A compressor capsule needs a line through which a fitter tops up its oil from outside the cabinet. Datum: the capsule's vertical axis, x to the right, y to the rear, all at one height.

- Capsule: steel shell, 170 mm outside and 160 mm inside, with an 8.1 mm radial hole at 45° between x and y.
- A bearing plate later slides up the 160 mm bore past this hole, so nothing may stand into it.
- Valve: faces along x, with a plain socket 8.1 mm wide and 10 mm deep. The socket's floor lies at x 130, y 95, and the valve runs on 22 mm beyond it.
- A mounting bolt at x 95, y 95 ends 15 mm below this height.
- Load: 100 N from a spanner at the valve's outer end, in any direction.
- Oil and helium at up to 85 °C; pressure test at 35 bar.
- 300 a year.

The spanner decides the wall. From the valve's outer end to the shell is 98 mm, so 100 N gives 9.8 N m at the root. An 8 mm tube with a 2 mm wall has a section modulus of 47 mm³ and sees 208 MPa, which P355 steel carries. Soft copper would bend.

The hole points out at 45° and the valve looks along x, so one 45° bend joins them. Its radius is 16 mm, two diameters. That leaves 28 mm straight at the valve, 10 mm of it in the socket, and 47 mm straight at the shell.

The inner end is cut square at 80.3 mm from the axis, 0.3 mm behind the bore's surface, so the bearing plate slides past. Both ends are plain for brazing. The rest is painted. The pipe's underside passes 11 mm over the mounting bolt.

The part in CadQuery (millimetres):

```python
"""Oil fill pipe."""

import math
import cadquery as cq

PEEP_Y = (105, 200)
PEEP_Z = 150
CAPSULE_X, CAPSULE_Y = 135, PEEP_Y[0]
SEAT_D = 160
FILL_ANGLE, FILL_D = 45, 8
WALL = 2  # steel; it bears a spanner
BEND_RADIUS = 2 * FILL_D  # bends have a radius of two diameters


def polar(r, angle, about=(0, 0)):
    return about[0] + r * math.cos(math.radians(angle)), about[1] + r * math.sin(math.radians(angle))


CAPSULE = (CAPSULE_X, CAPSULE_Y)
FILL_END = (CAPSULE_X + 130, PEEP_Y[1], PEEP_Z)

# the corners of the middle line, in the direction of flow
corners = [
    FILL_END,
    (CAPSULE_X + (PEEP_Y[1] - CAPSULE_Y) / math.tan(math.radians(FILL_ANGLE)), PEEP_Y[1], PEEP_Z),
    (*polar(SEAT_D / 2 + 0.3, FILL_ANGLE, CAPSULE), PEEP_Z),
]

# Tube along straights and a bend, with its origin at the first end
before, corner, after = [cq.Vector(*p) - cq.Vector(*corners[0]) for p in corners]
come, go = (corner - before).normalized(), (after - corner).normalized()
back = BEND_RADIUS * math.tan(come.getAngle(go) / 2)
bend_start, bend_end = corner - come * back, corner + go * back

path = (
    cq.Workplane("XY")
    .moveTo(before.x, before.y)
    .lineTo(bend_start.x, bend_start.y)
    .tangentArcPoint((bend_end.x, bend_end.y), relative=False)
    .lineTo(after.x, after.y)
)

result = cq.Workplane("ZY").circle(FILL_D / 2).circle(FILL_D / 2 - WALL).sweep(path)
```
